Two greased gears beside a robot's drive wheel need a back wall that keeps the grease in and dirt out. The printed cover that closes the case takes its outline and screw positions from this part.

Datum: the motor axis, on the outer face of the arm that carries the gears.

- The arm is 64 mm wide at the motor axis and 36 mm at the wheel axis, 80 mm away. It may be drilled and tapped.
- A 22 mm pinion boss turns at the motor axis, 0.7 mm off the arm. A fixed axle collar, 24 mm in diameter and 6 mm long, stands at the wheel axis.
- Tooth tips reach 40 mm from the motor axis and 44 mm from the wheel axis.
- Turning screw heads come within 4.6 mm of the arm, up to 31 mm from the wheel axis.
- A fixed wall stands 48 mm ahead of the motor axis.
- No load beyond the cover's weight. Yearly need: 200.

The wall carries almost nothing but must be thin and flat, so it is a laser-cut blank of 1.9 mm 5052 aluminium without bends. It leaves 2.7 mm to the turning screw heads.

Its outline joins two arcs of 43.6 and 47.6 mm radius. That gives the tooth tips 2 mm of air and the cover a wall of 1.6 mm. Three small ears outside the gears carry M3 threads for the cover; 1.9 mm holds nearly four turns, enough for a light printed part.

Both axes get a 24.3 mm hole. At the wheel axis it fits over the fixed collar, which locates the plate; at the motor axis it clears the turning boss. Two 3.4 mm holes between the axes, 24 mm apart, take screws into the arm.

CAD program (CadQuery, mm):

```python
"""Gear plate. The back of the gear case. The axle's collar locates it, and two screws clamp it to the arm."""

import math
import cadquery as cq

sin = lambda a: math.sin(math.radians(a))
cos = lambda a: math.cos(math.radians(a))
SIDES = (-1, 1)  # left, right; also front, rear
SHEET = 1.9
CLEAR = {3: 3.4, 4: 4.5, 5: 5.5, 6: 6.6, 8: 9}
MODULE = 2
PINION_TEETH = 38
GEAR_TEETH = 42
ARM_L = MODULE * (PINION_TEETH + GEAR_TEETH) / 2
AXLE_COLLAR = 24
CASE_WALL = 1.6
CASE_ROOM = 2
CASE_BOSS = 7
PLATE_SCREW_AT, PLATE_SCREW_PITCH = 45, 24


def grid(middle, pitch):
    """The two or four holes of a fixing pattern."""
    return sorted({(middle[0] + i * pitch[0] / 2, middle[1] + j * pitch[1] / 2) for i in SIDES for j in SIDES})


def ring_of(pcd, start=45):
    return [(pcd / 2 * cos(start + 90 * k), pcd / 2 * sin(start + 90 * k)) for k in range(4)]


def discs(d, points):
    return cq.Workplane("XY").pushPoints(points).circle(d / 2).extrude(SHEET)


PLATE_SCREWS = grid((PLATE_SCREW_AT, 0), (0, PLATE_SCREW_PITCH))


def arm_outline(pivot_r, axle_r):
    turn = math.degrees(math.acos((pivot_r - axle_r) / ARM_L))
    return (
        cq.Workplane("XY")
        .moveTo(pivot_r * cos(turn), pivot_r * sin(turn))
        .threePointArc((-pivot_r, 0), (pivot_r * cos(turn), -pivot_r * sin(turn)))
        .lineTo(ARM_L + axle_r * cos(turn), -axle_r * sin(turn))
        .threePointArc((ARM_L + axle_r, 0), (ARM_L + axle_r * cos(turn), axle_r * sin(turn)))
        .close()
    )


CASE_RS = [MODULE * (teeth + 2) / 2 + CASE_ROOM for teeth in (PINION_TEETH, GEAR_TEETH)]
CASE_SCREWS = [*ring_of(2 * CASE_RS[0] + CASE_BOSS, 135)[:2], (ARM_L + CASE_RS[1] + CASE_BOSS / 2, 0)]

plate = (
    arm_outline(*[r + CASE_WALL for r in CASE_RS])
    .extrude(SHEET)
    .union(discs(CASE_BOSS + 1, CASE_SCREWS))
    .cut(discs(AXLE_COLLAR + 0.3, [(0, 0), (ARM_L, 0)]))
    .cut(discs(CLEAR[3], PLATE_SCREWS))
    .cut(discs(3, CASE_SCREWS))
)

result = plate
```
